When a drone motor's bell is pushed home, the force lands on the inner ring of the upper of two 6001 bearings, and this part must carry it to the inner ring of the lower one so that the balls don't. The rings face each other 12 mm apart on a 12 mm shaft, their shoulders are 17.1 mm across, and the fixed hub around them has a 24.5 mm bore. Allow 1 kN in assembly, rotation at up to 4,300 rpm with the shaft and damp air with traces of spray; 1,800 are needed a year.

Length is what matters here: too short and the balls take the push, too long and the bearings can't both seat. The ring is turned, drilled and parted off, then faced to 12 mm.

The outside is 16.5 mm, inside the 17.1 mm shoulders, so it touches only the inner rings and turns clear of the hub. The 12.1 mm bore slips over the shaft and leaves the centring to the bearings. That gives 99 mm² of face, and 1 kN presses it with only 10 MPa.

Stainless 303 is chosen for the damp and for easy turning, not for strength.

CAD program (CadQuery, mm):

```python
"""Bearing spacer."""

import cadquery as cq

BEARING_W = 8
BEARINGS_Z = (5, 25)
BEARING_GAP = BEARINGS_Z[1] - BEARINGS_Z[0] - BEARING_W
BEARING_SPACER_BORE = 12.1
BEARING_SPACER_D = 16.5
bore = BEARING_SPACER_BORE
d = BEARING_SPACER_D
height = BEARING_GAP

result = cq.Workplane("XY").circle(d / 2).circle(bore / 2).extrude(height)
```
